- Clamps a drone's nose propeller on its adapter, and forms the tip of the nose.
- Datum: the adapter's flange, z 0, forward along the shaft, in mm.
- Flange: 24 across. Propeller hub: 13 thick, on an M8 stud that ends at z 25.5.
- A wedge-locking washer pair, 13.5 across and 2.5 thick, lies on the hub.
- The propeller pulls forward with up to about 60 N and is driven by friction alone, with up to 1.8 N m.
- Runs at up to 7,500 rpm, so it must be in balance.
- Fitted and removed in the field with a plain bar.
- Rain, insects, grit.
- Yearly need: 40.

Friction at a mean radius of 8 mm must pass 1.8 N m, so the hub has to be pressed on the flange with about 1.8 / (0.2 × 0.008) = 1.13 kN. The propeller's pull takes up to 60 N off that face, so the nut has to clamp with about 1.2 kN. The stud reaches 10 mm into the nut. Over that length the thread in 6061 sees less than 10 MPa.

The nut is turned, which makes thread, seat and outside run true with each other at 7,500 rpm. It is 20 mm in diameter, so its face covers the 13.5 mm washers. An 11 mm straight band runs into a rounded nose with a 6 mm flat at the tip, 27 mm long in all.

The M8 thread is 12 mm deep, in a hole drilled to 17 mm. A 4 mm cross hole takes the bar. It sits 14.5 mm from the seat, so its edge clears the stud's end by 2.5 mm, and it goes right through, which keeps the nut in balance.

The part in OpenSCAD (millimetres):

```openscad
// Spinner. The propeller's nut. Here z 0 is its seat on the washers, which is z 15.5 from the adapter's flange.

$fn = 96;

SPINNER_D = 20;
SPINNER_BAND = 11;
SPINNER_L = 27;
SPINNER_TIP = 3;
SPINNER_THREAD = 12;
SPINNER_DRILL = 17;
TOMMY_Z = 14.5;
TOMMY_D = 4;

DRILL_POINT = tan(31);  // depth of a 118 degree point, a unit of radius

// The nose's arc leaves the band upright and ends at the tip
NOSE_IN = SPINNER_D / 2 - SPINNER_TIP;
NOSE_H = SPINNER_L - SPINNER_BAND;
NOSE_R = (NOSE_IN * NOSE_IN + NOSE_H * NOSE_H) / (2 * NOSE_IN);
NOSE_ANGLE = asin(NOSE_H / NOSE_R);
NOSE_STEPS = 32;

module profile() {
    polygon(concat(
        [
            [SPINNER_TIP, SPINNER_L],
            [0, SPINNER_L],
            [0, SPINNER_DRILL + 3.4 * DRILL_POINT],
            [3.4, SPINNER_DRILL],
            [3.4, SPINNER_THREAD],
            [4, SPINNER_THREAD],  // M8
            [4, 0],
            [SPINNER_D / 2, 0],
            [SPINNER_D / 2, SPINNER_BAND]
        ],
        [for (i = [1 : NOSE_STEPS - 1])
            let (a = NOSE_ANGLE * i / NOSE_STEPS)
            [SPINNER_D / 2 - NOSE_R * (1 - cos(a)), SPINNER_BAND + NOSE_R * sin(a)]]
    ));
}

difference() {
    rotate_extrude() profile();
    // for a tommy bar
    translate([0, 0, TOMMY_Z])
        rotate([0, 90, 0])
            cylinder(d = TOMMY_D, h = 30, center = true);
}
```
